- An arm of a folding quadcopter turns on two of these, one above and one below, facing each other. The arm swings up to 124° by hand.
- Datum: inner face of the plate that carries the pin. The plate is 1.5 mm laminate, down to 1.4 mm, with a reamed 3.5 mm hole.
- An M2.5 x 5 screw comes from outside; its head must clamp the plate.
- The arm's aluminium sleeve has a 5 mm hole, and its flat face lies 1.15 mm from the plate. Vertical play for the pair: 0.3 mm.
- Motor leads pass inside the sleeve: nothing may reach beyond 4 mm from the plate.
- Worst side load: 528 N, acting 2.5 mm from the plate.
- Dry, dusty, unlubricated. 2,400 a year.

Side load is the main problem, and a screw thread is a poor thing to locate a pivot. So a 3.47 mm spigot fits the reamed hole and takes the shear. It is 1.2 mm long and ends inside even a 1.4 mm plate, so the screw head always clamps the laminate.

A 10 mm collar, 1 mm thick, resists tilting: 528 N x 3 mm, measured to the middle of the spigot, over its 5 mm radius asks about 320 N of the screw. It is also the thrust face, 0.15 mm from the sleeve. The 4.96 mm journal ends 4 mm from the plate, clear of the leads.

Brass C360 runs dry against aluminium and turns and taps cleanly. The M2.5 thread goes right through. It leaves a thin spigot wall: at full load the average shear is 528 N / 4.55 mm², about 116 MPa, which needs a proof test.

CAD program (CadQuery, mm):

```python
"""Pivot pin. z = 0 lies on the plate: the spigot below, the collar and the journal above."""

import cadquery as cq

GAP = 21  # between the main plates
M25 = 2.5
LEAD_IN = 0.5
LEAD_WAY_D = 13  # between the ends of the two pins: the motor leads' sleeved 3.5 mm bullet plugs pass here
PIVOT_D = 5
PIVOT_PLAY = 0.04
COLLAR_D, COLLAR_T = 10, 1  # the pin's collar is screwed against the plate, and is the thrust bearing
SPIGOT_D, SPIGOT_PLAY = 3.5, 0.03  # in a reamed hole of the plate, it takes the arm's moment in shear
SPIGOT_L = 1.2  # it ends inside the thinnest sheet, so that the screw's head clamps the plate
SPIGOT_LEAD = 0.15
PIN_L = (GAP - LEAD_WAY_D) / 2  # from the plate

spigot, journal, thread = (SPIGOT_D - SPIGOT_PLAY) / 2, (PIVOT_D - PIVOT_PLAY) / 2, M25 / 2
pin = (
    cq.Workplane("XZ")
    .polyline([(thread, -SPIGOT_L), (spigot - SPIGOT_LEAD, -SPIGOT_L), (spigot, SPIGOT_LEAD - SPIGOT_L), (spigot, 0), (COLLAR_D / 2, 0), (COLLAR_D / 2, COLLAR_T),
               (journal, COLLAR_T), (journal, PIN_L - LEAD_IN), (journal - LEAD_IN, PIN_L), (thread, PIN_L)])
    .close()
    .revolve(360, (0, 0, 0), (0, 1, 0))
)

result = pin
```
